Two parallel arms keep the platform of a model cherry picker level, and this is the upper one. The ram pushes the other arm, so this one only steers.

Its two pivots are 5 mm wooden pins, 195 mm apart, the same distance as on the lower arm. At each end the arm swings between a pair of plates with 10 mm between them. The lower arm's pivots are 27.5 mm below, and the arms swing from 39° below level to 8.5° above it. The lower arm is 10 mm deep.

The 50 g payload and the platform's own weight try to tip the platform forward with about 43 N mm. Slack in the pivots shows up as droop at the platform, so keep it small, but the arm must fall freely by its own weight.

Tipping the platform forward pulls on this arm. At 39° the pull is 43 / (27.5 × cos 39°) = 2 N, so almost any section would carry it, and stock and fit decide the shape.

It is planed pine strip, 10 mm deep and 9.5 mm thick. That thickness leaves 0.25 mm a side between the plates, enough to swing without rubbing hard. At 39° the two arms' centre lines are 27.5 × cos 39° = 21 mm apart, so 11 mm stays open between them.

The strip is crosscut to 205 mm, 5 mm beyond each pivot. Both holes are 5.2 mm, only 0.2 mm over the pin. They are drilled in one jig, because a difference in spacing from the lower arm would tilt the platform. Lead-ins to 5.9 mm guide the pins, and the long edges are eased by 0.5 mm.

The part in build123d (millimetres):

```python
"""Upper arm."""

from build123d import *

STRIP = 10  # planed square strip
LINK_T = 9.5  # strips that swing in a fork, 0.25 of play a side
EASE = 0.5  # radius on the long edges of strips
CLOSE_HOLE = 5.2  # the arms' pivots, whose play adds up at the platform
HOLE_MOUTH = 5.9  # lead-in of every dowel hole
END = 5  # hole centre to the end of a strip
LINK = 195  # between the pivot holes, the same on both arms


def strip(start, end, thick=STRIP):
    """A planed strip along x, with eased edges."""
    with BuildPart() as bar:
        with BuildSketch(Plane.YZ.offset(start)):
            RectangleRounded(thick, STRIP, EASE)
        extrude(amount=end - start)
    return bar.part


def bore(at, along, d, depth, through=True, mouth=HOLE_MOUTH):
    """What a drill takes away from the point at: the hole, its lead-in at each open end, and the drill's point in a blind one."""
    r, lead = d / 2, max(mouth - d, 0) / 2
    top = [(r + lead, 0), (r, lead)] if lead else [(r, 0)]
    bottom = [(x, depth - z) for x, z in top[::-1]] + [(0, depth)] if through else [(r, depth), (0, depth + 0.3 * d)]
    with BuildPart(mode=Mode.PRIVATE) as cut:
        with BuildSketch(Plane.XZ):
            Polygon((0, 0), *top, *bottom, align=None)
        revolve(axis=Axis.Z)
    return cut.part.moved(Plane(at, z_dir=along).location)


def cross_hole(x, d, thick=STRIP, mouth=HOLE_MOUTH):
    return bore((x, -thick / 2, 0), (0, 1, 0), d, thick, mouth=mouth)


ARM_HOLES = [(0, CLOSE_HOLE), (LINK, CLOSE_HOLE)]
holes = ARM_HOLES
thick = LINK_T

with BuildPart() as bar:
    add(strip(-END, LINK + END, thick))
    add([cross_hole(x, d, thick) for x, d in holes], mode=Mode.SUBTRACT)

result = bar.part
```
